- Stops a bayonet guard round a pressure bowl from turning either way; a thumb pulls it down to release. It must stay in the guard when that is off.
- Datum: the guard's rim, depths counted down, radii from the bowl's axis.
- Guard: pocket 11.4 mm wide, depth 4.5 to 29, floor at radius 26.7. The 1.5 mm wall behind has two slits 2.2 wide, 4.5 either side of centre, depth 16.6 to 28.9. Behind it stands the bowl, 47.6 across. Below the pocket the guard's face is at radius 30.4.
- Body collar: lower edge at depth 7.5, outer radius 33.25. Its gap is 11.6 wide, out to radius 31, between ledges of inner radius 28.8.
- Spring, 3.6 across, on the pocket's bottom at radius 28.6: 2.2 N at 17.4 mm long, 4.4 N at 13.2. Two ribs on the pocket's floor keep it straight: 1.3 wide, 2.65 either side of centre, depth 17 to 29, up to radius 28.9.
- Indoors, 5 to 50 °C. 200,000 a year.

The latch has to slide in the guard, block a gap in the collar and hold itself in place. I mould it in acetal, which slides well and bends enough for snap hooks.

- **Tongue:** 10.8 mm wide and 3.1 thick. It rises 3.0 mm into the gap, and up to 1.7 mm of each flank faces a ledge.
- **Stroke:** 4.2 mm, until the foot meets the pocket's bottom. The tongue then clears the collar by 1.2 mm.
- **Step:** the body thickens to 5.8 mm only from depth 10, since that thickness would hit the collar.
- **Hooks:** each catches 0.6 mm behind the wall. The spring's room, 3.9 mm deep, frees legs 5.7 long and 1.2 thick, so snapping in strains them 1.5 × 1.2 × 0.6 / 5.7² = 3.3%.
- **Thumb plate:** it runs down over the guard's face with 0.2 mm of air, and has a shallow dish and arrows.

The hooks point outward past the flanks, so two mould halves form them without slides.

The model, in FreeCAD:

```python
"""Latch. Origin on its back at the guard's rim, y up, z outward."""

from math import cos, radians, sin, tan
import FreeCAD as App
import Part
from FreeCAD import Vector

SHUT_OFF = 4
SLOT_L = 29
LATCH_W = 10.8
LATCH_L = 33.4
LATCH_BACK = 26.8
LATCH_STEP = -10
LATCH_TRAVEL = 4.2
LATCH_TOP = -4.5
LATCH_SHELF = -11.6
HOOK_TOP = -17
HOOK_FACE = 25


def slope(degrees):
    return tan(radians(degrees))


def prism(points, direction):
    return Part.Face(Part.makePolygon(points + points[:1])).extrude(direction)


def across(points):
    """Prism of a (y, z) profile, wider than the latch."""
    return prism([Vector(-LATCH_W, y, z) for y, z in points], Vector(2 * LATCH_W, 0, 0))


foot, face, hook, side = LATCH_TRAVEL - SLOT_L, 5.8, HOOK_FACE - LATCH_BACK, LATCH_W / 2
lean, tip = slope(SHUT_OFF), hook - 1.2
X, Z = Vector(1, 0, 0), Vector(0, 0, 1)

latch = across([(LATCH_TOP, 0), (LATCH_TOP, 3.1), (LATCH_STEP, 3.1), (LATCH_STEP, face), (-LATCH_L, face), (-LATCH_L, 3.8), (foot, 3.8), (foot + 3.8 * lean, 0)])

# drafted outline with a round lower end
end = side - LATCH_L - 0.1
top = side - face * slope(0.7)
outline = prism([Vector(-side, end, 0), Vector(side, end, 0), Vector(top, end, face), Vector(-top, end, face)], Vector(0, -end, 0))
round_end = Part.makeCone(side, top, face, Vector(0, end, 0), Z, 180).rotated(Vector(0, end, 0), Z, 180)
latch = latch.common(outline.fuse(round_end))

# spring room
room, draft = LATCH_W / 2 - 1.2, 3.9 * slope(0.7)
spring_room = Part.makeWedge(
    -room, 0, -LATCH_SHELF, -LATCH_SHELF + draft, -room + draft,
    room, 3.9, SLOT_L - 2, SLOT_L - 2 - draft, room - draft,
).rotated(Vector(0, 0, 0), X, 90)
latch = latch.cut(spring_room)

# two hooks snap behind the guard's wall and keep the latch in it
profile = [(side - 1.2, 0), (side - 1.15, tip), (side + 0.1, tip), (side + 0.8, hook - 0.2), (side + 0.8, hook), (side, hook), (side, 0)]
right_hook = prism([Vector(x, HOOK_TOP, z) for x, z in profile], Vector(0, foot - HOOK_TOP, 0))
# their ends lean, as the foot does
right_hook = right_hook.common(across([(foot, 3.8), (foot + (3.8 - tip) * lean, tip), (HOOK_TOP + tip * lean, tip), (HOOK_TOP, 0)]))
latch = latch.multiFuse([right_hook, right_hook.mirror(Vector(0, 0, 0), X)]).removeSplitter()

# thumb dish and arrows
dish = Part.makeCylinder(4.15, 0.3, Vector(0, -15.7, face - 0.3))
corners = [Vector(1.5 + 1.6 * cos(radians(a)), -24.2 + 1.6 * sin(radians(a)), face - 0.3) for a in (0, 120, 240)]
arrow = prism(corners, Vector(0, 0, 0.3))
for tool in (dish, arrow, arrow.mirror(Vector(0, 0, 0), X)):
    latch = latch.cut(tool)

result = latch.removeSplitter()
Part.show(result)
```
